We need the sheet that makes up a servomotor's stator, 103 mm of stack per motor. The stack is also the motor's outer housing, between two end shields. Everything is measured from the shaft axis.

The shields' joint faces are crosses of two 192 × 131 mm bars, with R6 outer corners and R8 roots. Four M8 bolts pass at (86.5, 55) and its quarter turns; 8 mm pins enter at ±(86.5, −55). The rotor is 118.2 mm across, has eight poles and needs a 0.9 mm gap. The winding needs 36 slots, the first at 15°; each takes 60 wires of 1.0 mm, a 0.25 mm liner and a 0.5 mm wedge. Field frequency reaches 200 Hz. Strip thickness may taper, yet the stack must come out parallel. Yearly need: 1,236,000 sheets.

Over a million sheets a year call for a progressive die. Electrical steel M400-50A, 0.5 mm thick, limits eddy currents at 200 Hz.

The bore is 120 mm: the rotor plus two gaps. Slots widen from 5.4 mm at radius 62 to 8.2 mm at radius 78, which keeps the teeth an even 5.4 mm wide. Sixty wires hold 47 mm² of copper in about 107 mm² of slot, leaving room for the insulation. The mouth is only 2.6 mm wide, so the lips hold the wedge.

Behind the slots 18 mm of iron remains, both at the flats and at the channel roots. The 9 mm bolt holes start 98 mm from the axis, outside that ring.

The outline, slots and holes all repeat after half a turn. Alternate batches can therefore be turned round to cancel the strip's taper. The pin holes are punched at 7.8 mm and reamed to 8.02 mm in the finished stack. Punched at 8.02 mm, they would leave the reamer nothing to cut; 7.8 mm leaves it 0.11 mm a side. The sheets that close the stack's two ends are reamed along with these, so their designer is asked for 7.8 mm holes too.

The model, in FreeCAD:

```python
"""Stator lamination."""

import math
import FreeCAD as App
import Part
from FreeCAD import Vector

FRAME, ARM, ARM_R, ROOT_R = 192, 131, 6, 8
TIE_AT = (86.5, 55)
TIE_HOLE = 9
DOWEL_AT = (TIE_AT[0], -TIE_AT[1])
DOWEL_D = 8
PIN_HOLE = DOWEL_D - 0.2  # as punched; reamed to 8.02 in the finished stack
SHEET = 0.5
BORE_D, SLOTS, SLOT_START = 120, 36, 15
SLOT_MOUTH, SLOT_LIP, SLOT_NECK, SLOT_BOTTOM, SLOT_W, SLOT_R = 2.6, 61, 62, 78, (5.4, 8.2), 2

AXIS = Vector(0, 0, 1)


def polar(r, angle):
    return r * math.cos(math.radians(angle)), r * math.sin(math.radians(angle))


def pinwheel(at, count=4):
    """The point, turned evenly about the axis."""
    return [polar(math.hypot(*at), math.degrees(math.atan2(at[1], at[0])) + k * 360 / count) for k in range(count)]


def corners(points):
    """Each corner of an outline (x, y) or (x, y, radius): where its arc starts, its middle and where it ends."""
    for before, p, after in zip([points[-1], *points], points, [*points[1:], points[0]]):
        at = Vector(p[0], p[1], 0)
        radius = p[2] if len(p) > 2 else 0
        come = (at - Vector(before[0], before[1], 0)).normalize()
        go = (Vector(after[0], after[1], 0) - at).normalize()
        turn = come.getAngle(go)
        reach = radius * math.tan(turn / 2)
        middle = at
        if radius:
            middle = at + (go - come).normalize() * (radius / math.cos(turn / 2) - radius)
        yield at - come * reach, middle, at + go * reach


def outline(points):
    """A wire of lines and tangent arcs through these corners."""
    ends = list(corners(points))
    edges = []
    for (start, middle, end), (following, *_) in zip(ends, [*ends[1:], ends[0]]):
        if (end - start).Length > 1e-6:
            edges.append(Part.Arc(start, middle, end).toShape())
        if (following - end).Length > 1e-6:
            edges.append(Part.LineSegment(end, following).toShape())
    return Part.Wire(edges)


def plate(points):
    return Part.Face(outline(points)).extrude(AXIS * SHEET)


def fourfold(points):
    """A quarter of an outline, repeated about the axis."""
    return [(x * c - y * s, x * s + y * c, *rest) for c, s in ((1, 0), (0, 1), (-1, 0), (0, -1)) for x, y, *rest in points]


def cross_points():
    tip, side = FRAME / 2, ARM / 2
    return fourfold([(tip, -side, ARM_R), (tip, side, ARM_R), (side, side, ROOT_R)])


def slot_points():
    """A stator slot behind its lips, along +x."""
    neck, bottom = SLOT_W[0] / 2, SLOT_W[1] / 2
    return [(SLOT_NECK, -neck), (SLOT_BOTTOM, -bottom, SLOT_R), (SLOT_BOTTOM, bottom, SLOT_R), (SLOT_NECK, neck)]


def slot_punch_points():
    mouth, inside = SLOT_MOUTH / 2, BORE_D / 2 - 1
    return [(inside, -mouth), (SLOT_LIP, -mouth), *slot_points(), (SLOT_LIP, mouth), (inside, mouth)]


# the bore's seam is turned into a slot mouth
bore = Part.makeCylinder(BORE_D / 2, SHEET).rotated(Vector(), AXIS, SLOT_START)
slot = plate(slot_punch_points())
slots = [slot.rotated(Vector(), AXIS, SLOT_START + k * 360 / SLOTS) for k in range(SLOTS)]
holes = [Part.makeCylinder(TIE_HOLE / 2, SHEET, Vector(x, y, 0)) for x, y in pinwheel(TIE_AT)]
holes += [Part.makeCylinder(PIN_HOLE / 2, SHEET, Vector(x, y, 0)) for x, y in pinwheel(DOWEL_AT, 2)]

sheet = plate(cross_points()).cut(bore).cut(slots + holes)

result = sheet
Part.show(result)
```
